This plate closes the motor end of a linear axis and supports the end of its cover. Datum: middle of the base's underside, z up.

The base is 140 mm wide with walls 66 mm high. Its end has M5 threads at x = ±64, z = 61 and M6 at x = ±62.5, z = 20.5. The bearing block behind has M4 threads at x = ±37, z = 61. A 56 mm round collar comes through at z = 34. A motor housing is clamped over it by four M5 screws at x = ±24, 23.5 mm above and below the collar's centre.

The cover's underside is at z = 84.5, flat for 75 mm, then falling at 24° each side. Its M4 screws sit at x = ±26.5, 7 mm in; the block leaves 14.5 mm of depth there, and its edge towards the plate has a 2.2 mm chamfer. T-slots at x = ±39 and in the sides at z = 9 stay open, as do sensor ducts in both sides at x = ±64.5 to ±70, z = 39.5 to 54.3. Motor torque peaks at 3.8 N·m. Quantity: 200 a year.

Closing the end and backing the cover are both jobs for bent sheet: one blank, no tooling. I use 5052-H32, 3.04 mm thick, which takes a 3.2 mm inside bend.

Three flanges turn in under the cover, one for the flat and one for each 24° flank. Relief gaps separate them so that each can be bent alone. The gaps narrow to 0.5 mm at the bend lines, too little for 3.04 mm sheet: if they stopped there, the corners could tear. So each ends in a 3 mm hole in the blank, at x = ±35.2, z = 78.4. The flanges reach 14 mm in, which stays within the block's 14.5 mm. The top one has the two M4 holes, so the cover screws clamp cover, flange and block together. The edges of these holes lie only 1.55 mm from the bend, which would pull them oval, so they are drilled after bending, not cut in the blank. The block's 2.2 mm chamfer is too small for the 3.2 mm inside bend and fouls it by 0.15 mm, so I have asked the block's designer to make it 3.2 mm.

The collar's hole is 57 mm, so the plate never locates the motor; the collar does that. The motor housing presses the plate flat against the block, and the torque passes through that clamped joint.

The outline follows the base's T-slots, with the mouths underneath widened to 10 mm. The side notches are 1 mm larger than the sensor ducts, so sensors and leads pass without scraping. Black anodising finishes it.

The part in CadQuery (millimetres):

```python
"""Far plate. Its inner face lies at y = 0 and +y points into the axis; x and z are measured from the brief's datum."""

from math import cos, dist, radians, sin, sqrt, tan
import cadquery as cq

AXIS_Z = 34
CLEARANCE = {3: 3.4, 4: 4.5, 5: 5.5, 6: 6.6}
WIDTH = 140
WALL_H = 66
HALF = WIDTH / 2
SLOT_X = 39
SLOT_W = 14.5
SLOT_LIP = 4.5
SLOT_H = 11.5
SIDE_SLOT_Z, SIDE_MOUTH, SIDE_W, SIDE_LIP, SIDE_DEPTH = 9, 7, 10.4, 4.5, 10.7  # for accessories, on DIN 557 M6 square nuts
TRACK_Z = 51
TRACK_W = 6.5
TRACK_DEPTH = 5.5
DUCT_Z = 39.5
TRACK_X = HALF - TRACK_DEPTH
UPPER_ROW_Z = 61
END_THREADS = {5: (64, UPPER_ROW_Z), 6: (62.5, 20.5)}  # thread: x, z
COVER_Z, COVER_T, COVER_FLAT, FLANK, SLOPE = 87, 2.5, 76, 24.5, 24
COVER_SCREWS = {4: (26.5, 7), 5: (22, 29)}  # thread: x, distance from the base's end
PLATE_T, BEND_R = 3.04, 3.2
FLANGE_Y, FLANGE_GAP = 14, 1.1  # the flanges' reach under the cover, and the setback of their ends at the creases, which alone would leave 0.5 between them at the bend lines
RELIEF_D = 3  # holes in the blank at the roots of the gaps, against tearing
BEND_DROP = COVER_T + PLATE_T + BEND_R
EAR_SCREW = (37, UPPER_ROW_Z)
NOTCH_MOUTH = 10  # over the base's T-slots
TRACK_NOTCH_PLAY = 1  # the far plate leaves track and duct open
BLOCK_TOP = COVER_Z - COVER_T
COLLAR_D = 56
MOUNT_SCREWS = [(x, z) for x in (-24, 24) for z in (-23.5, 23.5)]
FAR = (0, 1, 0)


def both_sides(half):
    return half + [(-x, *rest) for x, *rest in reversed(half)]


def on_flank(along, below):
    """The point so far down the cover's right flank from its crease, and so far beneath its top."""
    s = radians(SLOPE)
    return COVER_FLAT / 2 + along * cos(s) - below * sin(s), COVER_Z - along * sin(s) - below * cos(s)


def crease(below):
    return COVER_FLAT / 2 - below * tan(radians(SLOPE / 2)), COVER_Z - below


def slotted_corner(mouth_w, r=0.5):
    """The lower right corner of base and end plates, with its two T-slots."""
    mouth, cavity, side_mouth, side_cavity = mouth_w / 2, SLOT_W / 2, SIDE_MOUTH / 2, SIDE_W / 2
    below = [(-mouth, 0), (-mouth, SLOT_LIP), (-cavity, SLOT_LIP), (-cavity, SLOT_H)]
    beside = [(0, -side_mouth), (SIDE_LIP, -side_mouth), (SIDE_LIP, -side_cavity), (SIDE_DEPTH, -side_cavity)]
    return [*((SLOT_X + x, z, r) for x, z in below), *((SLOT_X - x, z, r) for x, z in reversed(below)), (HALF, 0, 1.5),
            *((HALF - x, SIDE_SLOT_Z + z, r) for x, z in beside), *((HALF - x, SIDE_SLOT_Z - z, r) for x, z in reversed(beside))]


PLATE_SHOULDER = [(HALF, WALL_H, 1), (62, WALL_H, 1), (*on_flank(FLANK, BEND_DROP + 1), 0.5)]
TRACK_NOTCH = [(HALF, DUCT_Z - TRACK_NOTCH_PLAY, 1), (TRACK_X - TRACK_NOTCH_PLAY, DUCT_Z - TRACK_NOTCH_PLAY, 1),
               (TRACK_X - TRACK_NOTCH_PLAY, TRACK_Z + TRACK_W / 2 + TRACK_NOTCH_PLAY, 1), (HALF, TRACK_Z + TRACK_W / 2 + TRACK_NOTCH_PLAY, 1)]
FAR_PLATE_SIDE = [*slotted_corner(NOTCH_MOUTH), *TRACK_NOTCH, *PLATE_SHOULDER]


def shape(corners):
    sketch = cq.Sketch().polygon([c[:2] for c in [*corners, corners[0]]])
    for radius in sorted({c[2] for c in corners if len(c) > 2}):
        spots = [c[:2] for c in corners if c[2:] == (radius,)]
        sketch = (
            sketch.vertices()
            .filter(lambda v: any(dist(v.toTuple()[:2], spot) < 0.001 for spot in spots))
            .fillet(radius)
            .reset()
        )
    return sketch


def pair(x, other):
    return [(-x, other), (x, other)]


def about_axis(points):
    return [(x, AXIS_Z + z) for x, z in points]


PLATE_HOLES = [*((CLEARANCE[size], p) for size, place in END_THREADS.items() for p in pair(*place)), *((CLEARANCE[4], p) for p in pair(*EAR_SCREW))]
FAR_PLATE_HOLES = [*PLATE_HOLES, (COLLAR_D + 1, (0, AXIS_Z)), *((CLEARANCE[5], p) for p in about_axis(MOUNT_SCREWS))]
TOP_BEND_END = (crease(BEND_DROP)[0] - FLANGE_GAP, crease(BEND_DROP)[1])
FLANK_BEND = (on_flank(FLANGE_GAP, BEND_DROP), on_flank(FLANK, BEND_DROP))
BEND_LINES = [((-TOP_BEND_END[0], TOP_BEND_END[1]), TOP_BEND_END), FLANK_BEND, tuple((-x, z) for x, z in reversed(FLANK_BEND))]
RELIEF = [(a + b) / 2 for a, b in zip(TOP_BEND_END, FLANK_BEND[0])]  # x, z, midway between the ends of two bend lines

outline = shape(both_sides([*FAR_PLATE_SIDE, *reversed(FLANK_BEND), TOP_BEND_END]))
for d, place in FAR_PLATE_HOLES:
    outline = outline.push([place]).circle(d / 2, mode="s").reset()
plate = cq.Workplane("XZ").placeSketch(outline).extrude(PLATE_T)

outer_r = BEND_R + PLATE_T
for (x0, z0), (x1, z1) in BEND_LINES:
    line = cq.Vector(x1 - x0, 0, z1 - z0)
    flange = (
        cq.Workplane(cq.Plane(origin=(x0, 0, z0), xDir=FAR, normal=line))
        .moveTo(-PLATE_T, 0)
        .threePointArc((BEND_R - outer_r / sqrt(2), outer_r / sqrt(2)), (BEND_R, outer_r))
        .lineTo(FLANGE_Y, outer_r)
        .lineTo(FLANGE_Y, BEND_R)
        .lineTo(BEND_R, BEND_R)
        .threePointArc((BEND_R - BEND_R / sqrt(2), BEND_R / sqrt(2)), (0, 0))
        .close()
        .extrude(line.Length)
    )
    plate = plate.union(flange)

# The relief holes run through the plate and the start of the bends
plate = plate.cut(
    cq.Workplane("XZ", origin=(0, BEND_R, 0))
    .pushPoints(pair(*RELIEF))
    .circle(RELIEF_D / 2)
    .extrude(BEND_R + 2 * PLATE_T)
)
# Drilled after bending, which would pull them oval
plate = plate.cut(
    cq.Workplane("XY", origin=(0, 0, BLOCK_TOP))
    .pushPoints(pair(*COVER_SCREWS[4]))
    .circle(CLEARANCE[4] / 2)
    .extrude(-PLATE_T)
)

result = plate
```
